This electrode closes one side of a stack that coats solar wafers in plasma. Ten wafers, 166 mm square, stand against its inner face.

Seen from outside; x from mid-length, y from the lower edge, mm:
- Tie rods, 8 mm: x −940 to 940 every 188, at y 10 and 190. Outside nuts, 15 across flats, press 300 N each against 12 mm sleeves inside.
- Ear rods, 8 mm, 150 N each: x −986 and −1008 at y 130; x 986 and 1008 at y 10.
- Contact blocks inside, from |x| 976 to 1018: left y 123 to 140, right y 0 to 35.
- Wafer pins, 9.02 mm discs 2.5 thick, flush both sides, held by press fit alone: sorted to sit 0.003 to 0.012 mm tight in 9 mm H7 holes. Seat centres: x −844.5 to 847.5 every 188, y 100, turned 3° clockwise. Pins from each centre: (−85.75, −39.5), (−38, −85.75), (85.75, 39.5).
- No air trapped behind wafers.
- Vacuum, silane, ammonia, hydrofluoric acid, 550 °C; alumina sleeves and rods, save the ear rods at |x| 986, which are graphite.
- 1,000 a year.

The flush pins fix the thickness at 2.5 mm. Purified isostatic graphite conducts, bears the gases and acid, and in a grade growing 7.6 µm/m K keeps pace with the alumina rods. The plate is ground on both faces, then routed. Its 30 pin holes are reamed to 9 mm H7, as routing alone is too coarse for the pins' press fit.

The wafer side is left flat. A blind pocket there would shut air in behind each wafer during pump-down. The ten 146 mm square recesses are therefore in the outer face, 0.5 mm deep, leaving 2 mm of graphite. They stay clear of the pin holes by 8.25 mm and of the tie-rod nuts.

An ear at each end reaches its contact block. The left block is only 17 mm high, so that ear is notched from below to the same height; more would touch nothing. This leaves 2.8 mm under its rod holes, the plate's thinnest edge, so it needs care in handling. The ears join the body with 25 mm radii, and 0.6 mm chamfers on their tips lead the blocks on.

CAD program (CadQuery, mm):

```python
"""Outer plate."""

import cadquery as cq

PLATE_T = 2.5
NEAR, FAR = -1, 1
PLACES, PLACE_PITCH = 10, 188
PLATE_H, EDGE, CORNER_R = 200, 10, 5  # EDGE: from a rod to the edges beside it
BODY_L = PLACES * PLACE_PITCH + 2 * EDGE
EAR_L, EAR_H, ROOT_R, NOTCHED_H, ROW_STEP = 68, 35, 25, 17, 105
LOWER, UPPER = EAR_H / 2, EAR_H / 2 + ROW_STEP  # middles of the two rows of ears
WINDOW, WINDOW_R, WINDOW_SHIFT, LEAN = 146, 20, 1.5, -3
RECESS = 0.5  # blind windows in an outer plate's outer face; its wafer side is flat and shuts no air in
EAR_LEAD = 0.6  # chamfers on both faces of an ear's tip lead the blocks on
WAFER, WAFER_PLAY = 166, 0.5  # solar wafer M6; the loader turns it to the lean before it lets go
PIN_HOLE = 9
NECK_D = 5
PIN_REACH, SIDE_PIN, BOTTOM_PIN = (WAFER + WAFER_PLAY + NECK_D) / 2, 39.5, 38  # from the wafer's middle
ROD_STEP = 22
ROD_HOLE = 8.4
BLOCK_L = ROD_STEP + 2 * EDGE
ROD_Z = {LOWER: EDGE - EAR_H / 2, UPPER: EAR_H / 2 - EDGE}
ROW_Y = BODY_L / 2 + EAR_L - BLOCK_L / 2
WINDOWS = [
    cq.Location(((n - (PLACES - 1) / 2) * PLACE_PITCH + WINDOW_SHIFT, PLATE_H / 2, 0), (0, 0, LEAN))
    for n in range(PLACES)
]
SEAT = [(-PIN_REACH, -SIDE_PIN), (-BOTTOM_PIN, -PIN_REACH), (PIN_REACH, SIDE_PIN)]  # a wafer tips on the bottom pin into the other two
PINS = [(window * cq.Location((x, y, 0))).toTuple()[0] for window in WINDOWS for x, y in SEAT]
TIES = [((n - PLACES / 2) * PLACE_PITCH, y) for y in (EDGE, PLATE_H - EDGE) for n in range(PLACES + 1)]


def ear_holes(end, row):
    """The inner hole takes the graphite rod, the outer one the ceramic rod."""
    return [(end * (ROW_Y + side * ROD_STEP / 2), row + ROD_Z[row]) for side in (-1, 1)]


side = BODY_L / 2
tip = side + EAR_L
ear_bottom, ear_top = UPPER - EAR_H / 2, UPPER + EAR_H / 2
notch_top = ear_top - NOTCHED_H

# the upper ear is at the near end and notched from below, the lower one at the far end
piece = (
    cq.Workplane("XY")
    .moveTo(-side, 0)
    .lineTo(-side, ear_bottom - ROOT_R)
    .tangentArcPoint((-side - ROOT_R, ear_bottom), relative=False)
    .lineTo(-side - ROOT_R, notch_top)
    .lineTo(-tip, notch_top)
    .lineTo(-tip, ear_top)
    .lineTo(-side - ROOT_R, ear_top)
    .tangentArcPoint((-side, ear_top + ROOT_R), relative=False)
    .lineTo(-side, PLATE_H)
    .lineTo(side, PLATE_H)
    .lineTo(side, EAR_H + ROOT_R)
    .tangentArcPoint((side + ROOT_R, EAR_H), relative=False)
    .lineTo(tip, EAR_H)
    .lineTo(tip, 0)
    .close()
    .extrude(PLATE_T / 2, both=True)
)
piece = piece.edges("|Z and (<X or >X or <Y or >Y)").fillet(CORNER_R)
notch_corners = cq.selectors.BoxSelector(
    (-side - ROOT_R - 1, ear_bottom - 1, -1), (-side - ROOT_R + 1, notch_top + 1, 1)
)
piece = piece.edges("|Z").edges(notch_corners).fillet(CORNER_R)

rod_holes = (
    cq.Workplane("XY")
    .pushPoints(TIES + ear_holes(NEAR, UPPER) + ear_holes(FAR, LOWER))
    .circle(ROD_HOLE / 2)
    .extrude(PLATE_T, both=True)
)
pin_holes = cq.Workplane("XY").pushPoints(PINS).circle(PIN_HOLE / 2).extrude(PLATE_T, both=True)

window = cq.Sketch().rect(WINDOW, WINDOW).vertices().fillet(WINDOW_R).reset()
recesses = (
    cq.Workplane("XY", origin=(0, 0, PLATE_T / 2))
    .placeSketch(*[window.moved(place) for place in WINDOWS])
    .extrude(RECESS, both=True)
)

leads = (
    cq.Workplane("XZ")
    .rarray(2 * tip, PLATE_T, 2, 2)
    .polygon(4, 2 * EAR_LEAD)
    .extrude(PLATE_H, both=True)
)

result = piece.cut(rod_holes).cut(pin_holes).cut(recesses).cut(leads)
```
